Half of a hollow pylon that carries a drone's motor in front and a landing leg behind: the outboard half, for the upper left and lower right corners.

Datum: a aft, h away from the wing's spar, s outboard from the split plane.

- Wing: seat at h 8.5; tenon 10 × 32 at a 35, h 36.6 high, with an outboard key 1.2 proud at a 36; M3 nut inside at a 24, h 28.
- Plug 5.2 × 12 × 11 at a 41.5, from h 36.8; three 1.8 mm wires to the motor.
- Motor mount, 33 across: at a 11.3, h 139.6, leaning 8° toward the wing; screws cross at (15.7, 150.6) and (18.6, 130.2).
- Inboard half: 2.2 mm screws at (28, 54), (55, 110), (125, 144.8), (243, 145.8); 3.2 mm sockets along both strut edges at h 55, 85, 115.
- Rubber foot, 10.7 mm bore, at a 262, h 146.

Loads: 11 N thrust; 15 N at the foot, 7 N of it sideways. 6,000 a year.

The side load on the foot governs: 7 N, about 0.22 m behind the strut, twists it by 1.5 N m. Two loose halves would slide along their seam. So this half has three hollow 3 mm pins in each edge of the strut, 1.8 long, which enter the inboard half's sockets and make the pair act as one tube.

It is injection moulded in glass-filled nylon, with walls of 1.05 mm. The split plane is the parting, so ribs and bosses all draw one way. The bosses have 1.8 mm pilots for the closing screws, whose heads stay inboard.

Two ribs guide the tenon with 0.15 mm of play, and a notch in the first passes the key. Others cradle the plug and back it up against mating force. A rib at the leading edge stands on the wing's seat and takes thrust. Another carries the strut's trailing edge on across the pod for landing. The leg ends in half a barbed spigot, for the foot.

The part in build123d (millimetres):

```python
"""Pylon outer shell B.

x is the brief's a and y its h. The half is drawn toward +z and mirrored at the end, so in the result outboard is -z: s = -z."""

import math
from bisect import bisect
from functools import cache
from itertools import accumulate
from build123d import *

DRAFT = 1
SEAM_DRAFT = 0.6
WALL = 1.05
GLUE = 0.05
FAR = 700
SIDES = (-1, 1)
SPAR_Z = 2.5
WIRE_Y = 41.5
SMALL_PILOT = 1.8
SMALL_CLEAR = 2.4
SMALL_BOSS = 4.8
SMALL_HEAD = 4.6
STATION = 212
SEAT_H = 8.5
TENON, TENON_Y, TENON_TOP, TENON_PLAY = (10, 32), 35, 35, 0.15
TENON_KEY = (2.4, 1.6, 36, 31)                                            # across, along, y, top: only its own hand of pylon takes it
TIP_T = 1.6
LOCK_Y, LOCK_H, LOCK_SEAT, LOCK_BOSS = 24, 28, 6.3, 8.2
PLUG = (5.2, 12)
PLUG_L = 11
PLUG_FROM = TENON_TOP + TIP_T + 0.2
WIRE_SLOT = (3, 10)
POD_ROWS = [(4, 138.7, 16.4, 16.5, 2, 2), (28, 141, 16.8, 16.7, 2, 2), (52, 141.8, 15.8, 15.8, 2, 2), (78, 143.2, 12.2, 12.2, 2.2, 2),
            (104, 144.5, 9.5, 9, 2.8, 2.1), (140, 145, 9, 8.6, 3.2, 2.2), (262, 146, 8.6, 8.1, 3.5, 2.2)]
STRUT_ROWS = [(SEAT_H - 1, -22, 76, 20.5), (9.8, -21.5, 75.7, 20.2), (11.8, -15, 72, 16.3), (15.5, -7, 67, 12), (21, -1, 63, 9.4), (30, 4, 60.5, 8.3),
              (60, 13, 62, 8.1), (108, 27, 69, 7.8), (118, 27, 71, 8.2), (125, 22, 73, 9.2), (139, 25, 74, 8.8)]
STRUT_FULL = 2.4
POD_JOINT, CANT, TOE = (11.3, 139.6), 8, 8
SHELL_SCREWS, SHELL_SCREW_SEAT = [(28, 54), (55, 110), (125, 144.8), (243, 145.8)], 3.8
BOSS_SPIGOT, PILOT_END, MOUNT_PILOT_END = 1, 6.3, 9
SEAM_PINS, SEAM_PIN_INSET = (55, 85, 115), 3.2      # hollow pins in both edges of the strut lock the shells into one tube against twist
SEAM_PIN, SEAM_PIN_BOSS, SEAM_SOCKET = (3, 1.8), (4.6, 1.5), (5, 3.2)      # across and long; across and bore of its boss and of its socket
FAR_SCREW_PLAY = 0.3                 # more room at the leg's last screw, far from the strut's pins
GUIDE_RIBS, THRUST_RIB, RIB_WALL = (17, 33.5), -4, 0.9      # the thrust rib stands the leading edge on the saddle
LEG_RIBS = (73, 165, 205)            # the first carries the strut's trailing edge on across the pod
VENT = (6, 4.5)
FOOT_SPIGOT = (11, 5.5)
FOOT_BARB = 0.5
MOUNT_D = 33.2
MOUNT_FLOOR = 2.5
MOUNT_JOINT = 5.5
MOUNT_LUG, MOUNT_LUG_R, MOUNT_LUG_HOLE, MOUNT_SCREW_SEAT = (3, 6.4, 15.5), 10.3, 11.5, 4.6


def slab(x0, x1, y0, y1, z0, z1):
    return Solid.make_box(abs(x1 - x0), abs(y1 - y0), abs(z1 - z0), Plane((min(x0, x1), min(y0, y1), min(z0, z1))))


def peg(d, z0, z1, draft=DRAFT):
    """A round peg, d across at z0, that narrows toward z1."""
    plane, high = Plane((0, 0, z0), (1, 0, 0), (0, 0, z1 - z0)), abs(z1 - z0)
    return Solid.make_cone(d / 2, d / 2 - high * math.tan(math.radians(draft)), high, plane) if draft else Solid.make_cylinder(d / 2, high, plane)


def plate(width, length, r=0.0, at=(0, 0)):
    with BuildSketch() as outline:
        with Locations(at):
            RectangleRounded(width, length, r) if r else Rectangle(width, length)
    return outline.face()


def drawn(outline, z0, z1, draft=DRAFT):
    """An outline at z0, drawn to z1 and narrowing on the way."""
    start = Pos(0, 0, z0) * outline
    if not draft:
        return Solid.extrude(start, (0, 0, z1 - z0))
    end = outline.outer_wire().offset_2d(-abs(z1 - z0) * math.tan(math.radians(draft)), Kind.INTERSECTION)
    return Solid.make_loft([start.outer_wire(), Pos(0, 0, z1) * end], ruled=True)


def turned(*profile):
    """A solid of revolution about z from (radius, z) corners."""
    return Solid.revolve(Face(Wire.make_polygon([(r, 0, z) for r, z in profile])), 360, Axis.Z)


def row_at(rows, at):
    """The row at a place between the given ones, on curves that never overshoot them."""
    k = min(max(bisect([row[0] for row in rows], at) - 1, 0), len(rows) - 2)
    step = rows[k + 1][0] - rows[k][0]
    t = (at - rows[k][0]) / step

    def slope(i, column):
        rates = [(b[column] - a[column]) / (b[0] - a[0]) for a, b in zip(rows[max(i - 1, 0):i + 1], rows[max(i, 1):i + 2])]
        return 2 * rates[0] * rates[-1] / (rates[0] + rates[-1]) if rates[0] * rates[-1] > 0 else 0

    return (at, *((1 + 2 * t) * (1 - t) ** 2 * rows[k][c] + t * t * (3 - 2 * t) * rows[k + 1][c]
                  + step * t * (1 - t) * ((1 - t) * slope(k, c) - t * slope(k + 1, c)) for c in range(1, len(rows[k]))))


def even(rows, count, weights):
    """So many rows at even steps along the curve that the weighted columns describe: a loft through uneven sections bulges."""
    fine = [row_at(rows, rows[0][0] + (rows[-1][0] - rows[0][0]) * i / 500) for i in range(501)]
    run = [0, *accumulate(math.hypot(b[0] - a[0], *(w * (b[c] - a[c]) for c, w in weights.items())) for a, b in zip(fine, fine[1:]))]
    spots = list(zip(run, (row[0] for row in fine)))
    return [row_at(rows, row_at(spots, run[-1] * i / (count - 1))[1]) for i in range(count)]


def curve(points, **ends):
    return Edge.make_spline(points, parameters=list(range(len(points))), **ends)


def across(x):
    return Plane((x, 0, 0), (0, 1, 0), (1, 0, 0))


def arch(start, end, half, fullness, plane, past=0.0):
    """Half an oval over the parting, from start to end, that leans in by its draft and runs on past the parting."""
    middle, reach, lean = (start + end) / 2, (end - start) / 2, math.tan(math.radians(1.5))
    fine = []
    for k in range(201):
        c, s = math.cos(math.pi * k / 200), math.sin(math.pi * k / 200)
        power = 2 / fullness[c < 0]
        rise = half * abs(s) ** power if 0 < k < 200 else 0
        fine.append(Vector(middle - (reach - lean * rise) * math.copysign(abs(c) ** power, c), rise))
    run = [0, *accumulate(math.hypot((b.X - a.X) / reach, (b.Y - a.Y) / half) for a, b in zip(fine, fine[1:]))]
    spots = [(bisect(run, at := run[-1] * k / 12) - 1, at) for k in range(1, 12)]
    points = [fine[0], *(fine[i] + (fine[i + 1] - fine[i]) * ((at - run[i]) / (run[i + 1] - run[i])) for i, at in spots), fine[-1]]
    points[0], points[-1] = Vector(start - lean * past, -past), Vector(end + lean * past, -past)
    ways = [plane.x_dir * lean + plane.y_dir, plane.x_dir * lean - plane.y_dir]
    top = curve([plane.from_local_coords(p) for p in points], tangents=[way * (points[1].Y + past) for way in ways], scale=False)
    return Wire([top, Edge.make_line(top @ 1, top @ 0)])


def leg_arch(row, wall=0.0, past=0.0):
    x, middle, high, wide, outer, inner = row
    return arch(middle - high + wall, middle + high - wall, wide - wall, (inner, outer), across(x), past)


@cache
def pod_half(wall=0.0):
    rows = [(POD_ROWS[0][0] - wall, *POD_ROWS[0][1:]), *POD_ROWS[1:-1], (POD_ROWS[-1][0] - wall, *POD_ROWS[-1][1:])]
    return Solid.make_loft([leg_arch(row, wall, 0.3 + 0.2 * wall) for row in even(rows, 18, {})])


@cache
def strut_half(wall=0.0):
    rows = []
    for k, (y, lead, trail, half) in enumerate(STRUT_ROWS):
        before, after = STRUT_ROWS[max(k - 1, 0)], STRUT_ROWS[min(k + 1, len(STRUT_ROWS) - 1)]
        slopes = [min(math.hypot(1, (after[c] - before[c]) / (after[0] - before[0])), 3) for c in (1, 2, 3)]
        lift = 1 if k == len(STRUT_ROWS) - 1 else -1 if k == 0 else -0.45 * (slopes[2] > 1.2)
        rows.append((y + wall * lift, lead + wall * slopes[0], trail - wall * slopes[1], half - wall * slopes[2]))
    return Solid.make_loft([arch(lead, trail, half, (STRUT_FULL, STRUT_FULL), Plane.XZ.offset(-y), 0.35 + 0.2 * wall)
                            for y, lead, trail, half in even(rows, 40, {1: 1, 3: 1})])


def tenon(side, grow=0.0, base=SPAR_Z):
    return drawn(plate(TENON[0] + 2 * grow, TENON[1] + 2 * grow, 2 + grow, (STATION, TENON_Y)), base + side * SEAT_H, base + side * TENON_TOP, SEAM_DRAFT)


def tenon_half_width(h):
    return TENON[0] / 2 - (h - SEAT_H) * math.tan(math.radians(SEAM_DRAFT))


PYLON_AXES = Plane.YZ.location
POD_FRONT = Pos(0, *POD_JOINT) * Rot(90 + CANT, 0, 0)


def motor_seat(hand):
    """The motor's base in its pylon: canted toward the wing by the pod, and outward by the mount."""
    return POD_FRONT * Rot(0, 0, 90 - 90 * hand) * Rot(0, TOE, 0) * Pos(0, 0, MOUNT_JOINT)


def mount_lugs():
    return [drawn(plate(*MOUNT_LUG[:2], at=(0, s * MOUNT_LUG_R)), -MOUNT_FLOOR + 0.1, -MOUNT_LUG[2], SEAM_DRAFT) for s in SIDES]


def mount_screws():
    """Where the two screws through the mount's lugs cross the pod, as (aft, away from the wing)."""
    spots = [(motor_seat(1) * Pos(0, s * MOUNT_LUG_R, -MOUNT_LUG_HOLE)).position for s in SIDES]
    return [(p.Y, p.Z) for p in spots]


def pod_vent():
    """The air inlet at the pod's front, on the side toward the wing."""
    return PYLON_AXES.inverse() * POD_FRONT * slab(-VENT[0] / 2, VENT[0] / 2, -MOUNT_D / 2 - 2, -MOUNT_D / 2 + 2.5, -VENT[1], 3)


def foot_spigot(smaller=0.0, longer=0.0):
    """The end of a leg, with the barb that its foot snaps over."""
    r, long = FOOT_SPIGOT[0] / 2 - smaller, FOOT_SPIGOT[1]
    return turned((0, -0.5), (r, -0.5), (r, long - 3), (r + FOOT_BARB, long - 2.5), (r + FOOT_BARB, long - 1.5), (r, long + longer), (0, long + longer))


@cache
def shell_blank():
    """Half a pylon with its pod and leg, its ribs and the spigot for the foot."""
    end, middle = POD_ROWS[-1][:2]
    spigot = across(end).location * Pos(middle, -0.15)
    plug_to = PLUG_FROM + PLUG_L
    with BuildPart() as strut_ribs:
        # two ribs guide the tenon, two cradle the plug, and the last stands behind it
        for y in (*GUIDE_RIBS, PLUG_FROM + 3, plug_to - 3.5, plug_to + RIB_WALL / 2 - GLUE):
            add(drawn(plate(110, RIB_WALL - 0.1, at=(TENON_Y, y)), 0, 20, -SEAM_DRAFT))
        sole = SEAT_H + 0.2
        add(drawn(plate(RIB_WALL + 0.1, GUIDE_RIBS[0] - sole, at=(THRUST_RIB, (GUIDE_RIBS[0] + sole) / 2)), 0, 20, -SEAM_DRAFT))
        add(strut_half(WALL / 2), mode=Mode.INTERSECT)
        add(PYLON_AXES.inverse() * Pos(-STATION, 0, 0) * tenon(1, TENON_PLAY, 0), mode=Mode.SUBTRACT)
        for (wide, long), to in (([size + 2 * GLUE for size in PLUG], plug_to), (WIRE_SLOT, plug_to + 2)):
            add(slab(WIRE_Y - long / 2, WIRE_Y + long / 2, PLUG_FROM, to, -1, wide / 2), mode=Mode.SUBTRACT)
    with BuildPart() as leg_ribs:
        for x in LEG_RIBS:
            add(drawn(plate(RIB_WALL - 0.1, 40, at=(x, middle)), 0, 20, -SEAM_DRAFT))
        add(pod_half(WALL / 2), mode=Mode.INTERSECT)
    with BuildPart() as shell:
        add(pod_half())
        add(strut_half())
        add(spigot * foot_spigot())
        add(slab(-FAR, FAR, -FAR, FAR, -FAR, 0), mode=Mode.SUBTRACT)
        add(Pos(0, SEAT_H, 0) * Rot(-SEAM_DRAFT, 0, 0) * slab(-FAR, FAR, -20, 0, -50, 50), mode=Mode.SUBTRACT)
        add(PYLON_AXES.inverse() * POD_FRONT * slab(-30, 30, -21, 30, 0, 30), mode=Mode.SUBTRACT)
        add(pod_half(WALL), mode=Mode.SUBTRACT)
        add(strut_half(WALL), mode=Mode.SUBTRACT)
        add(spigot * peg(FOOT_SPIGOT[0] - 2 * WALL, -2 * WALL, FOOT_SPIGOT[1] - WALL, 0), mode=Mode.SUBTRACT)
        add(pod_vent(), mode=Mode.SUBTRACT)
        add(strut_ribs.part)
        add(leg_ribs.part)
    return shell.part


def shell_recesses(outboard):
    """The holes in a shell's outside: for the lock screw's head, or for the heads of the screws that close the pylon."""
    if outboard:
        return [Pos(LOCK_Y, LOCK_H) * peg(6.1, LOCK_SEAT, 12, -DRAFT)]
    return [Pos(at) * peg(SMALL_HEAD, seat, 20, -SEAM_DRAFT) for places, seat in ((SHELL_SCREWS, SHELL_SCREW_SEAT), (mount_screws(), MOUNT_SCREW_SEAT)) for at in places]


def seam_bosses(outboard):
    """The outboard shell's pins or the inboard shell's sockets, joined to the strut's leading and trailing edges."""
    (pin, long), (d, bore) = SEAM_PIN, SEAM_PIN_BOSS if outboard else SEAM_SOCKET
    bosses = []
    for y, lead, trail, half in (row_at(STRUT_ROWS, y) for y in SEAM_PINS):
        for at in ((lead + SEAM_PIN_INSET, y), (trail - SEAM_PIN_INSET, y)):
            with BuildPart() as boss:
                add(Pos(at) * peg(d, 0, half, -SEAM_DRAFT))
                add(strut_half(WALL / 2), mode=Mode.INTERSECT)
                if outboard:
                    add(Pos(at) * peg(pin, 0, -long, SEAM_DRAFT))
                add(Pos(at) * peg(bore, -long if outboard else 0, half, SEAM_DRAFT), mode=Mode.SUBTRACT)
            bosses.append(boss.part)
    return bosses


@cache
def pylon_shell(outboard):
    """The outboard shell takes the screws' threads, the lock screw and the tenon's key, the inboard shell their heads."""
    lugs = [PYLON_AXES.inverse() * motor_seat(1 if outboard else -1) * lug for lug in mount_lugs()]
    d = SMALL_BOSS if outboard else SMALL_HEAD + 2.1
    bosses = seam_bosses(outboard)
    for places, body in ((SHELL_SCREWS[:2], strut_half), (SHELL_SCREWS[2:], pod_half), (mount_screws(), pod_half)):
        for at in places:
            with BuildPart() as post:
                add(Pos(at) * peg(d, 0, 20, -SEAM_DRAFT))
                add(body(WALL / 2), mode=Mode.INTERSECT)
                if at not in SHELL_SCREWS:
                    # these two bosses end on the slanted faces of the mount's lugs
                    side = min(lugs, key=lambda lug: abs(lug.center().Y - at[1])).faces().sort_by(Axis.Z)[-1]
                    split(bisect_by=Plane(side), keep=Keep.TOP)
            bosses.append(post.part)
    if outboard:
        with BuildPart() as post:
            add(Pos(LOCK_Y, LOCK_H) * peg(LOCK_BOSS, tenon_half_width(LOCK_H - LOCK_BOSS / 2) + 0.02, 20, -DRAFT))
            add(strut_half(WALL / 2), mode=Mode.INTERSECT)
        bosses.append(post.part)
    with BuildPart() as shell:
        add(shell_blank())
        add(bosses)
        if outboard:
            with Locations(*SHELL_SCREWS):
                add(peg(SMALL_BOSS - 0.4, 0, -BOSS_SPIGOT, 0))
            for places, end in ((SHELL_SCREWS, PILOT_END), (mount_screws(), MOUNT_PILOT_END)):
                with Locations(*places):
                    add(peg(SMALL_PILOT, -BOSS_SPIGOT - 1, end, 0), mode=Mode.SUBTRACT)
            with Locations((LOCK_Y, LOCK_H)):
                add(peg(3.4, 0, LOCK_SEAT + 1, 0), mode=Mode.SUBTRACT)
            proud, wide, y, _ = TENON_KEY
            add(slab(y - wide / 2 - 0.4, y + wide / 2 + 0.4, GUIDE_RIBS[0] - 1, GUIDE_RIBS[0] + 1, 0, (TENON[0] + proud) / 2 + 0.3), mode=Mode.SUBTRACT)
        else:
            with Locations(*SHELL_SCREWS):
                add(peg(SMALL_BOSS - 0.2, -1, BOSS_SPIGOT + 0.1, 0), mode=Mode.SUBTRACT)
            with Locations(*SHELL_SCREWS, *mount_screws()):
                add(peg(SMALL_CLEAR, -1, MOUNT_SCREW_SEAT + 1, 0), mode=Mode.SUBTRACT)
            with Locations(SHELL_SCREWS[-1]):
                for bore, end in ((SMALL_BOSS - 0.2, BOSS_SPIGOT + 0.1), (SMALL_CLEAR, SHELL_SCREW_SEAT + 1)):
                    add(peg(bore + FAR_SCREW_PLAY, -1, end, 0), mode=Mode.SUBTRACT)
        add(shell_recesses(outboard), mode=Mode.SUBTRACT)
    return shell.part


shape = pylon_shell(True)
about = Plane.XY

with BuildPart() as mirrored:
    mirror(shape, about)

result = mirrored.part
```
